As our circuit breaker's truck is racked into its cubicle, a lever in the cubicle has to lock the control plug, so nobody can pull it out in service. The part you are designing works that lever. It stands on the front of the truck's sheet-metal shield.

The datum is on the shield's front face, 250 mm right of the truck's centre and 1 mm below the shield's top edge. The lever follows a straight sloping edge that faces down. That edge is 142 mm below the datum at 10 mm in front of the shield, and 123 mm below it at 70 mm in front. It lies in an upright plane along the direction of travel.

To the left, the plug's end comes to 54 mm from the datum; to the right, the shield ends at 64.5 mm. Expect sideways knocks when the plug is handled. Indoors, 1,500 a year.

The lever needs one sloping edge, held upright 70 mm out from a thin shield. A web of 3 mm DC01 sheet gives that edge directly from the laser: it climbs 19 mm over 60 mm, about 18 degrees. Its front lower corner has a 4 mm radius.

A flat web would bend at the first sideways knock, so its top is folded over into a 33 mm flange. The flange's free front corner is rounded by 10 mm, since hands come near it when they work the plug.

The flange does only half of its work. It ends 0.5 mm short of the shield: a knock to the right presses it against the shield, but one to the left is carried by the rear bend alone. That bend is 135 mm long. In 2 mm sheet it would yield at about 180 N on the front edge (140 MPa x 135 x 2² / 6 / 70), and a hand easily gives that. A weld between flange and shield would hold only the top, and the sloping edge lies over 120 mm lower. So the sheet is 3 mm thick, and the bend takes about 405 N (140 MPa x 135 x 3² / 6 / 70).

A second bend, at the rear, makes a tab that reaches 20 mm to the left and runs almost the full height of the web. It lies flat on the shield and is spot-welded there, so no screw can come loose. The tab begins 7 mm below the top, which keeps the two bends apart in the corner.

The striker is powder-coated together with the shield, after welding.

CAD program (build123d, mm):

```python
"""Plug striker. An upright web with a top flange; it works the cubicle's lock on the control plug as the truck moves in."""

from math import acos, atan2, cos, degrees, radians, sin, tan
from build123d import *

def polar(centre, radius, angle):
    return centre[0] + radius * cos(radians(angle)), centre[1] + radius * sin(radians(angle))


def heading(a, b):
    return degrees(atan2(b[1] - a[1], b[0] - a[0])) % 360


RIGHT = (1, 0, 0)
REAR = (0, 1, 0)
UP = (0, 0, 1)
STRIKER_T = 3  # at 2, a hand's knock to the left would bend it at the rear
STRIKER_W = 33
STRIKER_DEPTH = 70
STRIKER_HS = (123, 142)
STRIKER_CORNER = 10
STRIKER_TAB = 20
STRIKER_HEEL = 10  # from the shield to the low end of the sloping edge


def outline(*corners):
    """A face through corners (u, v), or (u, v, radius) where they are rounded."""
    runs = []
    for before, corner, after in zip(corners[-1:] + corners[:-1], corners, corners[1:] + corners[:1]):
        at = Vector(corner[:2])
        if len(corner) < 3:
            runs.append([at])
            continue
        a, b = (Vector(before[:2]) - at).normalized(), (Vector(after[:2]) - at).normalized()
        half, radius = acos(a.dot(b)) / 2, corner[2]
        runs.append([at + a * (radius / tan(half)), at + (a + b).normalized() * (radius / sin(half) - radius), at + b * (radius / tan(half))])
    return contour(*runs)


def contour(*runs):
    """A face through runs of one point, or of three on an arc, with straight lines between them."""
    edges = []
    for run, following in zip(runs, runs[1:] + runs[:1]):
        if len(run) == 3:
            edges.append(Edge.make_three_point_arc(*run))
        if (Vector(run[-1]) - Vector(following[0])).length > 1e-6:
            edges.append(Edge.make_line(run[-1], following[0]))
    face = Face(Wire(edges))
    return face if face.normal_at().Z > 0 else -face


def rect(u0, v0, u1, v1, *radius):
    return outline(*[(u, v, *radius) for u, v in ((u0, v0), (u1, v0), (u1, v1), (u0, v1))])


def beside(line, t):
    """The line that runs t to the left of this one."""
    ways = [heading(a, b) for a, b in zip(line, line[1:])]
    turns = [0, *[(b - a + 180) % 360 - 180 for a, b in zip(ways, ways[1:])], 0]
    return [polar(p, t / cos(radians(turn / 2)), way + turn / 2 + 90) for p, way, turn in zip(line, ways[:1] + ways, turns)]


def folded(line, t, radius=None):
    """The section of a bent sheet that lies to the left of line; the inside radius is t unless given."""
    radius, other = radius or t, beside(line, t)
    lefts = [(heading(b, c) - heading(a, b)) % 360 < 180 for a, b, c in zip(line, line[1:], line[2:])]
    near = [(*p, radius + t * left) for p, left in zip(line[1:], lefts)]
    far = [(*p, radius + t * (not left)) for p, left in zip(other[1:], lefts)]
    return outline(line[0], *near, line[-1], other[-1], *far[::-1], other[0])


def pad(axis, faces, start, end, mode=Mode.ADD, draft=0):
    """Extrudes sketches in (y, z), (x, z) or (x, y) along X, Y or Z; with draft they narrow toward end."""
    plane = {"X": Plane.YZ.offset(start), "Y": Plane.XZ.offset(-start), "Z": Plane.XY.offset(start)}[axis]
    way = Vector({"X": RIGHT, "Y": REAR, "Z": UP}[axis]) * (1 if end > start else -1)
    placed = [plane * face for face in (faces if isinstance(faces, list) else [faces])]
    extrude([face if face.normal_at().dot(way) > 0 else -face for face in placed], abs(end - start), dir=way, taper=draft, mode=mode)


def pocket(axis, faces, start, end, draft=0):
    pad(axis, faces, start, end, Mode.SUBTRACT, draft)


def round_corners(places, radius):
    """Fillets the edges along x that lie nearest to the places (y, z)."""
    across = edges().filter_by(Axis.X)
    fillet([across.sort_by_distance((0, *at))[0] for at in places], radius)


t, (front, rear) = STRIKER_T, STRIKER_HS
with BuildPart() as part:
    pad("Y", folded([(STRIKER_W, 0), (0, 0), (0, -rear)], t), -STRIKER_DEPTH, -2 * t)
    pad("Z", folded([(-STRIKER_TAB, -t), (0, -t), (0, -STRIKER_DEPTH)], t), -rear, -2 * t - 1)  # welded to the shield
    pad("Y", rect(2 * t + 1, -t, STRIKER_W, 0), -2 * t, -0.5)
    pocket("X", outline((-STRIKER_DEPTH, -front), (-STRIKER_DEPTH, -rear), (-STRIKER_HEEL, -rear)), 0, t)
    fillet(part.edges().filter_by(Axis.Z).sort_by_distance((STRIKER_W, -STRIKER_DEPTH, 0))[0], STRIKER_CORNER)
    round_corners([(-STRIKER_DEPTH, -front)], 4)

result = part.part
```
